- Job: hold the rolling ball that carries the nose of a small classroom robot buggy. Heights are from the floor.
- Ball: acetal, 16 mm across, centre at 8 mm. It must turn freely any way, be pushed in by hand from below, and stay in when the buggy is lifted.
- Above: two hexagon pillars, 4 mm across flats, tapped M2, 7.5 mm to either side of the ball's axis. Their lower ends are at 18.9 mm. The M2 screws have heads 4 mm across.
- Load: about 0.8 N standing, perhaps 2 N in braking.
- Keep at least 4 mm off the floor.
- Dusty indoor floors.
- 5,000 a year.

The ball has to snap in, so the wall must give. I mould the cup in PA6, which is tough enough to spring. One slot, 5 mm wide at the top, runs across under the pillars and leaves two jaws hanging from a 2.5 mm roof. It also lets the screw heads in.

The bore is 16.2 mm. A bead in the middle of each jaw narrows the mouth to 15.4 mm, 0.3 mm a side. The bead's ends lie 5.4 mm to either side of the jaw's middle and 5.5 mm out from the axis, and the jaw moves straight outward, so it spreads √(8² − 5.4²) − 5.5 = 0.4 mm as the ball passes. Beside the slot there is no bead. Above, the ball bears on four ribs 1.4 mm wide, which trap less dust than a full seat, and a 10.4 mm opening leaves the roof open over it.

The outside is widest at a seam 2.1 mm above the lower edge, where the mould parts. The cavity leaves the outer wall first, and the jaws are then free to spring off the core.

The part in build123d (millimetres):

```python
"""Caster cup. z = 0 is the floor."""

from math import radians, tan
from build123d import *

UP = (Align.CENTER, Align.CENTER, Align.MIN)
SIDES = (-1, 1)  # left, right
DRAFT = 1
FINE_DRAFT = 0.6  # ribs, bores and seats
TYRE_R = 33
AXLE_Z = TYRE_R
BOARD_Z = AXLE_Z + 11.9
M2_CLEAR = 2.2
CASTER_X, CASTER_PITCH, CASTER_PILLAR_L = -71, 15, 26
BALL_D = 16
CUP_TOP = BOARD_Z - CASTER_PILLAR_L
CUP_D, CUP_H, CUP_ROOF, CUP_OPENING, CUP_SLOT, CUP_EDGE = 22.5, 14.2, 2.5, 10.4, 5, 2.1
CUP_SEAM_Z, CUP_RELEASE = CUP_TOP - CUP_H + CUP_EDGE, 18  # below the mould's seam the edge falls away faster than the bead spreads the jaws
CUP_BORE, CUP_MOUTH, CUP_MOUTH_Z, CUP_BEAD_X = 16.2, 15.4, 5.5, 5.5  # a bead in the middle of each jaw
CASTER_PILLARS = [(CASTER_X, s * CASTER_PITCH / 2) for s in SIDES]


def lean(height, angle=FINE_DRAFT):
    """How far a drafted wall leans over a height."""
    return height * tan(radians(angle))


def cup_outside():
    """The cup's solid form, widest at the mould's seam."""
    bottom, r = CUP_TOP - CUP_H, CUP_D / 2
    with BuildPart(mode=Mode.PRIVATE) as form:
        with BuildSketch(Plane.XZ):
            with BuildLine():
                Polyline((r - CUP_EDGE, bottom), (0, bottom), (0, CUP_TOP), (r - lean(CUP_TOP - CUP_SEAM_Z, DRAFT), CUP_TOP), (r, CUP_SEAM_Z))
                TangentArc((r, CUP_SEAM_Z), (r - CUP_EDGE, bottom), tangent=(-lean(1, CUP_RELEASE), -1))
            make_face()
        revolve(axis=Axis.Z)
    return form.part


bottom, ceiling, r = CUP_TOP - CUP_H, CUP_TOP - CUP_ROOF, CUP_D / 2
with BuildPart() as pads:  # four ribs that the ball bears on
    with BuildSketch(Plane.XY.offset(ceiling)):
        with PolarLocations((CUP_OPENING + CUP_BORE) / 4 + 0.4, 4, start_angle=45):
            Rectangle((CUP_BORE - CUP_OPENING) / 2 + 0.6, 1.4)
    extrude(amount=-3, taper=DRAFT)
    with Locations((0, 0, BALL_D / 2)):
        Sphere(BALL_D / 2 + 0.03, mode=Mode.SUBTRACT)
with BuildPart() as cup:
    add(cup_outside())
    with BuildSketch(Plane.XZ):
        Polygon((0, CUP_TOP), (CUP_OPENING / 2, CUP_TOP), (CUP_OPENING / 2, ceiling), (CUP_MOUTH / 2 - 0.2, ceiling), (CUP_MOUTH / 2 - 0.1, BALL_D / 2 + 3.5),
                (CUP_BORE / 2, BALL_D / 2 + 1), (CUP_BORE / 2, BALL_D / 2 - 0.8), (CUP_MOUTH / 2, CUP_MOUTH_Z), (CUP_MOUTH / 2 + 0.5, bottom), (0, bottom), align=None)
    revolve(axis=Axis.Z, mode=Mode.SUBTRACT)
    with BuildSketch(Plane.XY.offset(bottom)):  # no bead beside the slots, where the jaws can't give
        Circle(CUP_BORE / 2)
        Rectangle(2 * CUP_BEAD_X, CUP_D, mode=Mode.INTERSECT)
    extrude(amount=BALL_D / 2 - bottom, mode=Mode.SUBTRACT)
    with BuildSketch(Plane.XZ) as slot:
        mouth = CUP_SLOT / 2 + lean(CUP_H, DRAFT)
        Polygon((-CUP_SLOT / 2, ceiling), (-mouth, bottom), (-r, bottom - 0.01), (-r, 0), (r, 0), (r, bottom - 0.01), (mouth, bottom), (CUP_SLOT / 2, ceiling), align=None)
        fillet(slot.vertices().group_by(Axis.Y)[-1], 1)
        fillet([v for v in slot.vertices() if abs(abs(v.X) - mouth) < 0.01], CUP_EDGE - 0.1)
    extrude(amount=CUP_D, both=True, mode=Mode.SUBTRACT)
    add(pads.part)
    with Locations(*[(0, y, ceiling) for _, y in CASTER_PILLARS]):
        Cylinder(M2_CLEAR / 2, CUP_ROOF, align=UP, mode=Mode.SUBTRACT)

result = cup.part
```
